Twelve loose copper fingers form a plug contact for 1,250 A. They need a cage that spaces them evenly and keeps them together when the plug is withdrawn. It must take no current itself. 12,000 a year, for indoor use.

Sizes in mm, from the contact's axis and from the plane of the fingers' rear ends (y 0). Each finger is 6 thick and reaches from radius 25.5 to 36. Its inner edge has a notch from y 23.7 to 56.3, with its floor at radius 28, for the cage. Garter springs at y 15 and 75 each press every finger inward with 45 N. With the mating pin in, this force must go onto the contacts, not onto the cage. With the pin out, the fingers tip inward about their heels at y 7, and the cage must stop them.

Inside, a screw with a 32 washer reaches to y 37, and the mating pin, 49 in diameter, comes to y 73. Fingers and cage must be free to swing together, so that they follow an offset of 2.

The cage is a ring with twelve equal slots and the same section all along, so it is sawn from an extrusion of 6063-T6. Hard anodising, 30 µm thick, insulates it from the fingers.

The slots are 6.4 mm wide, which leaves each finger 0.4 mm to rock. Their floor is at radius 27.5, 0.5 mm inside the finger's notch. With the pin in, the springs' force therefore goes into the contacts and not into the ring. With the pin out, the fingers close this gap and rest on the ring's front end at y 56, each with 45 × (68 + 8) / 49 = 70 N. These 840 N in all stress the ring by less than 10 MPa, and 6063-T6 yields at about 170 MPa.

A length of 32 mm leaves 0.3 mm at each end of the notch, so the fingers hold the cage in place and need no screw. The ring is 64 mm outside and 44 mm inside. That guides the fingers over 4 mm of their depth, leaves 5.5 mm of metal under the slots and clears the washer. The ring ends 17 mm short of the mating pin.

CAD program (OpenSCAD, mm):

```openscad
// Tulip cage. Its slots space the fingers, and their notches keep it in place.

$fn = 192;

FINGERS = 12;
FINGER_T = 6;
CAGE_Y = [24, 56];
CAGE_D = [44, 64];
CAGE_FLOOR = 27.5;

module rounded_rectangle(size, r) {
    offset(r = r)
        square([size[0] - 2 * r, size[1] - 2 * r], center = true);
}

module section() {
    difference() {
        circle(d = CAGE_D[1]);
        circle(d = CAGE_D[0]);
        for (i = [0 : FINGERS - 1])
            rotate(i * 360 / FINGERS)
                translate([CAGE_FLOOR + 5, 0])
                    rounded_rectangle([10, FINGER_T + 0.4], 0.5);
    }
}

module cage() {
    translate([0, CAGE_Y[1], 0])
        rotate([90, 0, 0])
            linear_extrude(height = CAGE_Y[1] - CAGE_Y[0])
                section();
}

cage();
```
